The electrical bay along the robot's middle needs a removable rear cover that keeps out dust and fingers. Datum: the robot's middle at floor level; x across, y toward the rear, z up.

- Side walls, outsides at x = ±111: they end at y = 508 below z = 124, at y = 401.5 from there to z = 208, and at y = 370.5 above that, short of the cross tube.
- Floor plate: top at z = 40.5, M4 threads at x = ±45, y = 518.5.
- Cross tube: its own face at y = 401, from z = 208 to 238; M5 nuts at x = ±30, z = 223, with their faces at y = 402.
- Scanner light at z = 141.5: it comes as near as y = 406.
- Skirt: inside at y = 528.5, with a lip above z = 128.5 from y = 505.
- Shell: underside at z = 238.
- A 0.2 kg router hangs on the inside, by M4 screws at x = ±48, z = 169.

One per robot, 100 a year.

The walls' ends are stepped, and the scanner's light passes over the step, so the cover follows them as one folded sheet: 1.5 mm DC01, laser cut, bent three times and powder coated.

From the floor plate it rises at y = 510 to z = 126, 2.5 mm below the skirt's lip and 15.5 mm below the light. It then runs level back to the cross tube and rises again to z = 235. That upper part lies on the tube's nuts with its outside at y = 403.5, so the light clears it by more than 2 mm. The sheet is 222 mm wide and covers the edges of both walls. That keeps fingers out, but not dust: the steel alone leaves 0.5 mm open along the walls, 1 mm along the tube, 2 mm in the step's inner corner, and a hole 3.5 mm wide and 3 mm high at each end of the foot's bend. So a strip of soft open-cell foam, which can be squeezed to 0.5 mm, 8 mm wide and 3 mm thick, is stuck inside after coating: along both side edges, down into the foot's bend as far as the floor plate, and across the tube below its nuts, from z = 209 to 217. It is thicker than any of the gaps, and the far corner of each hole is only 1.6 mm from the bend, so it closes them all. The cover goes on tilted, with its top against the tube and its foot raised, and is swung down, which presses the foam onto the walls' upright edges instead of dragging it along them. On the step's level edges it still slides, from 3 mm at the outer end to about 20 at the inner corner, so those edges must be free of burrs.

A foot, 15 mm deep, turns outward, where a driver reaches its screws from above once skirt and shell are off. Three bends lie between the foot's holes and the upper ones, and their errors add up. So the M4 holes are 5.2 mm and the M5 holes 6.6.

Two 5.4 mm holes take clinch nuts for the router.

The model, in build123d:

```python
"""Bay rear. The foam strips that seal it against dust are stuck on after coating, and left out here."""

import math
from collections import namedtuple
from build123d import *

Sheet = namedtuple("Sheet", "t r")  # thickness and inside bend radius
SKIN = Sheet(1.5, 1.5)  # steel of the skirts and the bay
ALU = Sheet(2, 2)  # aluminium of shell, trays and battery box
STEEL = Sheet(4, 4)  # plate of the frame
CLEAR = {3: 3.4, 4: 4.5, 5: 5.5, 6: 6.6, 8: 9}  # ISO 273 clearance holes
CLINCH_HOLE = {3: 4.2, 4: 5.4}
FLOAT_HOLE = 5.2  # for M4 where bends lie between the holes
RIVET_NUT_HEAD = {5: (10, 1), 6: (13, 1.5)}
SKIRT_BOTTOM = 35
SHELL_TOP = 240
FLOOR_Z = SKIRT_BOTTOM + SKIN.t
FLOOR_TOP = FLOOR_Z + STEEL.t
TUBE = 30
RAIL_TOP = SHELL_TOP - ALU.t
TUBE_Z = RAIL_TOP - TUBE / 2
CROSS_TUBE_Y, CROSS_TUBE_NUTS = 386, (-30, 30)
RAIL_L = 2 * CROSS_TUBE_Y + TUBE
BAY_X = 111  # to the walls' outsides
BAY_Y = RAIL_L / 2 + RIVET_NUT_HEAD[5][1]  # the ends' insides lie on the rivet nuts
NOSE_Y, NOSE_TOP = 510, 126  # under the scan plane the bay runs on to the skirts
END_FOOT = 15
END_TOP = 235
END_SCREWS = [(x, NOSE_Y + 8.5) for x in (-45, 45)]
ROUTER_Z = 169
ROUTER_SCREWS = [(-48, 0), (48, 0)]


def face(plane, points):
    return Face(Wire.make_polygon([plane.from_local_coords(p) for p in points]))


def wall(plane, sheet, *outline):
    """Adds a flat of sheet metal on the plane."""
    extrude(face(plane, outline), sheet.t, dir=plane.z_dir)


def bend_axis(edge, sheet, angle):
    return Axis(edge.from_local_coords((0, 0, sheet.t + sheet.r if angle > 0 else -sheet.r)), edge.x_dir * math.copysign(1, angle))


def beyond(edge, sheet, angle):
    """The plane of the flat after a bend along the edge plane's x axis, toward its +z if the angle is positive."""
    axis = bend_axis(edge, sheet, angle)
    turned = lambda way: way.rotate(Axis((0, 0, 0), axis.direction), abs(angle))
    return Plane(axis.position + turned(edge.origin - axis.position), edge.x_dir, turned(edge.z_dir))


def bend(edge, sheet, x0, x1, angle):
    """Adds a bend from x0 to x1. Returns the plane of the next flat."""
    revolve(face(edge, [(x0, 0, 0), (x1, 0, 0), (x1, 0, sheet.t), (x0, 0, sheet.t)]), bend_axis(edge, sheet, angle), abs(angle))
    return beyond(edge, sheet, angle)


def along(plane, distance):
    return plane.shift_origin(plane.from_local_coords((0, distance, 0)))


def flange(edge, sheet, width, angle, flat, spread=0):
    """Adds a bend and the rectangular flat beyond it. Returns the plane at its far edge."""
    plane, x = bend(edge, sheet, -width / 2, width / 2, angle), width / 2 + spread
    wall(plane, sheet, (-x, 0), (x, 0), (x, flat), (-x, flat))
    return along(plane, flat)


def rim(distance, turn, z=0):
    """The edge plane of a level flat, that far out along +y turned about Z."""
    return Plane(Rot(0, 0, turn) * Pos(0, distance, z))


def outer(sheet):
    return sheet.r + sheet.t


END_OUTSIDE, END_INSIDE = Plane((0, BAY_Y + SKIN.t, 0), (-1, 0, 0), (0, 1, 0)), Plane((0, BAY_Y, 0), (1, 0, 0), (0, -1, 0))


def bay_end():
    """A step over the walls' noses, from the cross tube down to the floor plate."""
    near, far, under = BAY_Y + outer(SKIN), NOSE_Y - outer(SKIN), NOSE_TOP - SKIN.t
    with BuildPart() as end:
        wall(Plane.XY.offset(under), SKIN, (-BAY_X, near), (BAY_X, near), (BAY_X, far), (-BAY_X, far))
        flange(rim(-near, 180, under), SKIN, 2 * BAY_X, 90, END_TOP - NOSE_TOP - SKIN.r)
        panel = flange(rim(far, 0, under), SKIN, 2 * BAY_X, -90, NOSE_TOP - FLOOR_TOP - 2 * outer(SKIN))
        flange(panel, SKIN, 2 * BAY_X, 90, END_FOOT - SKIN.r)
        with Locations(*[(x, y, FLOOR_TOP) for x, y in END_SCREWS]):
            Hole(FLOAT_HOLE / 2, 2 * SKIN.t)
        with Locations(*[END_OUTSIDE.location * Pos(x, TUBE_Z) for x in CROSS_TUBE_NUTS]):
            Hole(CLEAR[6] / 2, 2 * SKIN.t)  # for M5, across three bends
    return end.part


ROUTER_NUTS = [(x, ROUTER_Z + y) for x, y in ROUTER_SCREWS]

with BuildPart() as end:
    add(bay_end())
    with Locations(*[END_INSIDE.location * Pos(p) for p in ROUTER_NUTS]):
        Hole(CLINCH_HOLE[4] / 2, 2 * SKIN.t)

result = end.part
```
